The nose of our robotic mower rides on two castors. Each swivels on an upright steel stem, which also drops 10 mm when the mower is lifted. I need the piece that guides the stem in the plastic chassis.

Zero is the seat in the chassis, facing down. Around it is a recess 4 mm deep, 44 x 18.4 mm with rounded corners. Above it is a closed round pocket, 16.65 mm wide at the seat, 49 mm deep and narrowing by 0.6° a side. Two 3.9 mm screws go in from below, 31 mm apart.

The stem is 7.96 mm thick. It runs in two bought flanged bushes, 8 x 10 x 7.5 mm, with a 1 mm flange of 15 mm. Its collar bears upward 4 mm below zero. A 12 mm magnet on its top sits 42 mm above zero and must be caught after the drop.

A bump pushes up with 93 N, 25 mm off the stem's axis. Wet grass all round.

Collar and magnet fix the length. The lower bush's flange ends 4 mm below the seat and the upper one 32 mm above it, so the body between them is 34 mm long. The magnet lands on the upper flange after exactly 10 mm.

The bump tilts the stem with 93 × 25 = 2.3 N m. With the bushes' middles 28.5 mm apart, each takes about 82 N, or 1.4 MPa on its bore.

The piece is moulded in PA6-GF30, stiff enough to keep the bushes in line. A foot 43 x 17.4 x 3 mm sits in the recess and passes the bump straight to the seat; the two screws carry the castor's hanging weight and keep the foot from tilting. The tube above starts at 16.4 mm and narrows by 0.6° a side, like its pocket.

The bore is cored undersize from both ends, since cores need draft. One reamer then opens it to 10 mm right through, which puts both bush seats on one axis.

The model, in CadQuery:

```python
"""Castor sleeve. Carries the stem's bushes; it goes from below into a closed turret of the tub, so that no water passes the stem.
z runs upward from the ground: the seat, which is the brief's zero, lies at z = 112."""

import cadquery as cq

WALL, DRAFT = 3.0, 1.5
CLEAR = 4.4
SLEEVE_D = 16.4
SLEEVE_Z = 109
SLEEVE_TOP = 143
SLEEVE_SCREW = 15.5

SLEEVE_SEAT = SLEEVE_Z + WALL
SLEEVE_BORE = 10

foot = cq.Sketch().rect(2 * (SLEEVE_SCREW + 6), SLEEVE_D + 1).vertices().fillet(6)

part = (
    cq.Workplane("XY", origin=(0, 0, SLEEVE_Z))
    .placeSketch(foot)
    .extrude(WALL, taper=DRAFT)
)
stem = (
    cq.Workplane("XY", origin=(0, 0, SLEEVE_SEAT))
    .circle(SLEEVE_D / 2)
    .extrude(SLEEVE_TOP - SLEEVE_SEAT, taper=0.6)
)
part = part.union(stem)

part = (
    part.faces(">Z").workplane(origin=(0, 0, SLEEVE_TOP))
    .hole(SLEEVE_BORE)
    .edges("%CIRCLE").edges(cq.selectors.RadiusNthSelector(0))
    .chamfer(0.5)
)
part = (
    part.faces("<Z").workplane(origin=(0, 0, SLEEVE_Z))
    .pushPoints([(s * SLEEVE_SCREW, 0) for s in (1, -1)])
    .hole(CLEAR)
)

result = part
```
